Inside a robot's forearm, this shaft takes the drive of the last axis to the wrist, with 37 N m continuously and 82 N m at peak. It turns within a hollow shaft, in a 20 mm plain bush near each end of it. Measured forward from the hollow shaft's rear end, the driving hub lies from −32 to −15 mm and has an involute spline of module 0.8 with 22 teeth; the rear bush starts at 3 mm, behind it a rubber X-ring seals on the shaft, and the front bush ends at 792 mm. A keyed bevel gear with a 17 mm bore sits from 830 to 862 mm and is backed by a thrust bearing, so the shaft only has to be kept from sliding forward. The shaft must go in from the front, through both bushes; the X-ring and a shim, 1 mm nominal, then go on from behind, the shim against the hollow shaft's end. One per robot, 600 a year.

The bushes set the diameter at 20 mm, so strength has to come from the steel: 42CrMo4 bright bar. The smallest section is the 15.4 mm neck where the spline hob runs out. There 82 N m gives 16 × 82,000 / (π × 15.4³) = 114 MPa in shear, which this steel bears easily. At peak the 830 mm body winds up by about 3°, a price of running inside another shaft.

The body is ground to 19.96 mm for the bushes, and the gear's seat is ground too. The spline is 19.2 mm over its tips, so it passes through bushes and seal. Its rear end has a 1 mm chamfer; left square, the teeth would scrape the bushes' lining and catch on the hub. A groove just behind the hollow shaft takes a circlip, which stops the shaft sliding forward. The groove is 1.3 mm wide, as DIN 471 has it, since one of 1.2 mm, as thick as the circlip itself, would leave the ring no room to snap in. The extra 0.1 mm lies at the front, so that the rear flank, which bears the load, stands 2.2 mm behind the hollow shaft's end, the thickness of shim and circlip together. A small cone on each side of the groove leads the X-ring and bushes over its edges.

At the front, a 17 mm seat with a 5 mm keyseat carries the gear, and its shoulder locates the hub.

CAD program (FreeCAD, mm):

```python
"""Inner shaft. z runs forward along it; the hollow shaft's rear end, from which the brief measures, lies at z = -114."""

import math
import FreeCAD as App
import Part
from FreeCAD import Vector

ORIGIN = Vector(0, 0, 0)
Z = Vector(0, 0, 1)
FOREARM = 880
LEAD_IN = 0.5
RING_FIT = 0.01
PRESS_FIT = 0.03
PILOT_FIT = 0.1
BACKLASH = 0.05  # a mesh, half off each gear: it allows 0.07 less between centres, where run-out takes 0.02 and gears 15 K over their housing 0.03
KEY_WIDTH, KEY_HEIGHT, KEY_LENGTH, KEY_SUNK = 5, 5, 14, 3  # DIN 6885 A
PLATE_BEARING_WIDTH = 9  # groove ball bearing 61906-2RS
SEALING_DISC_WIDTH = 2  # sealing disc DIN 470, 22
SHAFT_CLIP_BORE, SHAFT_CLIP_WIDTH = 19, 1.2  # circlip DIN 471 for shaft 20
SHAFT_BUSH_BORE = 20  # steel-backed PTFE-lined bush ISO 3547
SHIM = 1  # nominal: a shim is picked or ground on assembly to give a pair of bearings its preload, or a mitre gear its mesh
PLATE_FRONT = -140
ARM_TEETH_REAR = -118  # axis 5
INNER_SEAT = 17
MODULE, TEETH = 0.8, 22  # involute, fitted on the flanks
SPLINE_LEAD = 1  # chamfer on the rear end of the teeth
TURN_MODULE, TURN_TEETH, TURN_PINION = 2, 83, 31
SMALL_MITRE_END = 50  # from the cone's apex


def polar(r, angle):
    return Vector(r * math.cos(math.radians(angle)), r * math.sin(math.radians(angle)), 0)


def revolved(corners):
    """Turns a polygon, given by radius and z, about the z axis."""
    points = [Vector(r, 0, z) for r, z in corners]
    return Part.Face(Part.makePolygon(points + points[:1])).revolve(ORIGIN, Z, 360)


def gap_angle(module, count, r):
    """Half the angle of a 20 degree involute tooth gap at radius r, in radians."""
    pressure = math.radians(20)
    roll = math.acos(min(module * count / 2 * math.cos(pressure) / r, 1))
    return (math.pi / 2 + BACKLASH / 2 / module) / count + math.tan(roll) - roll - math.tan(pressure) + pressure


def tooth_profile(m, count):
    """The teeth as a hob leaves them: involute flanks that run into the path of the hob's corner. A gap lies on x."""
    pitch_r, step = m * count / 2, 360 / count
    root = pitch_r - 1.25 * m
    flank = [(root, math.degrees(0.27 * m / pitch_r))]
    for rise in (0.15, 0.4, 0.75, 1.1, 1.5, 1.9, 2.25):
        r = root + rise * m
        run = math.sqrt(r * r - (root + 0.1 * m) ** 2)
        corner = 0.37 * m / pitch_r + math.atan(run / (root + 0.1 * m)) - run / pitch_r
        involute = gap_angle(m, count, r) if r > pitch_r * math.cos(math.radians(20)) else 0
        flank.append((r, math.degrees(max(corner, involute))))
    rising = [polar(r, a) for r, a in flank]
    falling = [polar(r, step - a) for r, a in flank[::-1]]
    rising_curve, falling_curve = Part.BSplineCurve(), Part.BSplineCurve()
    rising_curve.interpolate(rising)
    falling_curve.interpolate(falling)
    tooth = [
        rising_curve.toShape(),
        Part.Arc(rising[-1], polar(pitch_r + m, step / 2), falling[0]).toShape(),
        falling_curve.toShape(),
        Part.LineSegment(falling[-1], polar(root, step + flank[0][1])).toShape(),
    ]
    rim = Part.Wire([edge.rotated(ORIGIN, Z, k * step) for k in range(count) for edge in tooth])
    return Part.Face(rim)


def keyseat(d, z):
    """The tight seat of DIN 6885, P9."""
    x, r = d / 2 - KEY_SUNK, (KEY_WIDTH - PRESS_FIT) / 2
    low, high = z - KEY_LENGTH / 2 + r, z + KEY_LENGTH / 2 - r
    slot = Part.Wire([
        Part.LineSegment(Vector(x, r, low), Vector(x, r, high)).toShape(),
        Part.Arc(Vector(x, r, high), Vector(x, 0, high + r), Vector(x, -r, high)).toShape(),
        Part.LineSegment(Vector(x, -r, high), Vector(x, -r, low)).toShape(),
        Part.Arc(Vector(x, -r, low), Vector(x, 0, low - r), Vector(x, r, low)).toShape(),
    ])
    return Part.Face(slot).extrude(Vector(KEY_HEIGHT, 0, 0))


TURN_APEX = FOREARM - TURN_MODULE * (TURN_TEETH + TURN_PINION) / 2
HUB_REAR = ARM_TEETH_REAR - 10
DISC_SEAT = PLATE_FRONT - PLATE_BEARING_WIDTH + SEALING_DISC_WIDTH + LEAD_IN
OUTER_SHAFT_START = ARM_TEETH_REAR + 4
INNER_SHAFT_D = SHAFT_BUSH_BORE - 0.04  # ground to ISO 286 f7
SHAFT_CLIP_AT = OUTER_SHAFT_START - SHIM - SHAFT_CLIP_WIDTH
CLIP_GROOVE = 1.3  # width, DIN 471 for shaft 20; what it has over the circlip lies at the front, as the rear flank bears the load
SPLINE_REAR, SPLINE_FRONT = DISC_SEAT + 1.5, HUB_REAR - 1
TIP_D = MODULE * (TEETH + 2)
NECK_D = round(TIP_D - 4.75 * MODULE, 1)  # the neck that the hob runs out into
SHAFT_LEAD, CLIP_LAND_AT = 1.4, SHAFT_CLIP_AT - 2  # a cone on each side of the circlip leads the bushes and the X-ring on
BODY_CONE_D, BODY_CONE_END = 19.5, OUTER_SHAFT_START - SHIM + SHAFT_LEAD / 2  # it leaves the groove a square flank
CLIP_LAND_D = 20 - PILOT_FIT
SEAT_D = INNER_SEAT + 2 * RING_FIT
SEAT_REAR, SEAT_FRONT = TURN_APEX - SMALL_MITRE_END, TURN_APEX - 21

# radius and z of each corner, forward of the spline
shaft = revolved([
    (0, SPLINE_FRONT),
    (NECK_D / 2, SPLINE_FRONT),
    (NECK_D / 2, CLIP_LAND_AT - SHAFT_LEAD),
    (SHAFT_CLIP_BORE / 2, CLIP_LAND_AT - SHAFT_LEAD),
    (CLIP_LAND_D / 2, CLIP_LAND_AT),
    (CLIP_LAND_D / 2, SHAFT_CLIP_AT),
    (SHAFT_CLIP_BORE / 2, SHAFT_CLIP_AT),
    (SHAFT_CLIP_BORE / 2, SHAFT_CLIP_AT + CLIP_GROOVE),
    (BODY_CONE_D / 2, SHAFT_CLIP_AT + CLIP_GROOVE),
    (INNER_SHAFT_D / 2, BODY_CONE_END),
    (INNER_SHAFT_D / 2, SEAT_REAR - LEAD_IN),
    (INNER_SHAFT_D / 2 - LEAD_IN, SEAT_REAR),
    (SEAT_D / 2, SEAT_REAR),
    (SEAT_D / 2, SEAT_FRONT - LEAD_IN),
    (SEAT_D / 2 - LEAD_IN, SEAT_FRONT),
    (0, SEAT_FRONT),
])
shaft = shaft.cut(keyseat(INNER_SEAT, SEAT_REAR + 14))

spline = tooth_profile(MODULE, TEETH).extrude(Vector(0, 0, SPLINE_FRONT - SPLINE_REAR))
spline.translate(Vector(0, 0, SPLINE_REAR))

# Chamfers the teeth at their rear end, which slides through the bushes and into the hub.
tip_r = TIP_D / 2
spline_lead = revolved([
    (tip_r - SPLINE_LEAD - 1, SPLINE_REAR - 1),
    (tip_r + 1, SPLINE_REAR - 1),
    (tip_r + 1, SPLINE_REAR + SPLINE_LEAD + 1),
])
spline = spline.cut(spline_lead)

result = shaft.fuse(spline).removeSplitter()
Part.show(result)
```
